Each stator tooth of a 400 V motor needs an insulator at both ends, between copper and steel. One design should serve both ends: 24 a motor, 48,000 a year.

Datum: end of the stack z = 0, outward positive; x from the motor axis, y from the tooth's centre.

- Tooth: flanks y ±3.0, slot from x 26.4 to 39.1, for the first 4.2 mm of depth; below that ±3.9 and 27.3 to 38.2
- A 0.2 mm slot liner runs straight along the deeper faces and must lie flat over the insulator too; on the flanks it is notched to end at z -0.25, and the rest of it stands out to z 3
- Neighbouring teeth begin at the planes 15° to each side
- Coil: 108 turns pulled tight, 2.9 deep at x 27.5 and 5.4 at x 38
- Two 1 mm solder pins at x 39.5, y ±4.5, pressed 3 deep; the wire's ends reach them from the coil
- A circuit board lies at z 7
- Up to 135 °C, then potted in epoxy

Thin walls, heat and soldering close by point to PPS with 40% glass, and 48,000 a year pays for an injection mould. Skirts, end walls and posts have 0.5° of draft.

Skirts 4 deep and 0.9 thick fill the tooth's cut-back end, so they finish flush with the deeper iron and the liner runs over them without a step. They stop 0.2 short of the cut-back's floor.

The wire turns over a saddle 1.3 high, with edges rounded to 1.2 so that it isn't kinked. End walls 1.05 thick hold the turns. The inner one is 5 high for a coil that reaches 4.2, the outer one 7 for a coil that reaches 6.7, just up to the board.

Two square posts, 2.6 wide and 4.5 high, grip the pins. Gaps in the outer wall above them let the wire's ends through. Sides stay 0.15 off the planes between teeth.

The part in CadQuery (millimetres):

```python
"""Tooth cap."""

import math
import cadquery as cq

SLOTS = 12
TOOTH_W = 7.8
TOOTH_ROOT = 38.2  # the yoke begins here
TOOTH_NECK = 27.3  # the shoe ends here
STEP = 0.9  # at each end of a stack the slots are cut back so far, for the skirts of the tooth caps
CAP_WALL = 1.05
CAP_DRAFT = 0.5
CAP_GAP = 0.15  # from a cap to the middle of its slot
SADDLE = 1.3
SADDLE_R = 1.2
INNER_WALL_H = 5
OUTER_WALL_H = 7
SKIRT_L = 4  # it lies in the stack's step, flush with the iron and under the liner
PAPER = 0.2  # the liner's thickness, and the radius inside its creases
POST = (2.6, 4.5)  # width, height
PIN_AT = (39.5, 4.5)
PIN = (1, 8, 3)  # diameter, length, depth in its post
PIN_GRIP = 0.01  # the knurl on its foot bites into the post
COIL_SIDE = TOOTH_W / 2 + PAPER


def tan(degrees):
    return math.tan(math.radians(degrees))


def slot_middle(x):
    return x * tan(180 / SLOTS)


def make_tooth_cap():
    """Insulates one end of a tooth: z = 0 lies on the end of the stack, and a skirt reaches into each slot, under its liner."""
    inner, outer, flank = TOOTH_NECK, TOOTH_ROOT, TOOTH_W / 2
    edge = lambda x: (x, slot_middle(x) - CAP_GAP)
    skirt = (
        cq.Workplane("XY")
        .polyline([(inner - STEP, flank - STEP), (outer + STEP, flank - STEP), edge(outer + STEP), edge(outer), (outer, flank), (inner, flank), edge(inner), edge(inner - STEP)])
        .close()
        .extrude(SKIRT_L, taper=CAP_DRAFT)
    )
    cap = (
        cq.Workplane("XY", origin=(inner - CAP_WALL / 2, 0, 0))
        .box(outer - inner + CAP_WALL, 2 * COIL_SIDE, SADDLE, centered=(False, True, False))
        .edges("|X and >Z")
        .fillet(SADDLE_R)
    )
    for x, height in ((inner - CAP_WALL, INNER_WALL_H), (outer, OUTER_WALL_H)):
        side = [edge(x + CAP_WALL), edge(x)]
        wall = (
            cq.Workplane("XY")
            .polyline(side + [(a, -b) for a, b in side[::-1]])
            .close()
            .extrude(height, taper=CAP_DRAFT)
        )
        cap = cap.union(wall)
    pins = [(PIN_AT[0], PIN_AT[1]), (PIN_AT[0], -PIN_AT[1])]
    # posts for the terminal pins
    posts = cq.Workplane("XY").pushPoints(pins).rect(POST[0], POST[0]).extrude(POST[1], taper=CAP_DRAFT)
    # the wire's ends pass through the wall
    gaps = (
        cq.Workplane("XY", origin=(0, 0, POST[1]))
        .pushPoints([(outer, PIN_AT[1]), (outer, -PIN_AT[1])])
        .rect(3 * CAP_WALL, POST[0] - 0.2)
        .extrude(OUTER_WALL_H, taper=-2)
    )
    holes = (
        cq.Workplane("XY", origin=(0, 0, POST[1]))
        .pushPoints(pins)
        .circle((PIN[0] - PIN_GRIP) / 2)
        .extrude(-PIN[2])
    )
    return (
        cap.union(posts)
        .cut(gaps)
        .cut(holes)
        .union(skirt.mirror("XY"))
        .union(skirt.rotate((0, 0, 0), (1, 0, 0), 180))
    )


result = make_tooth_cap()
```
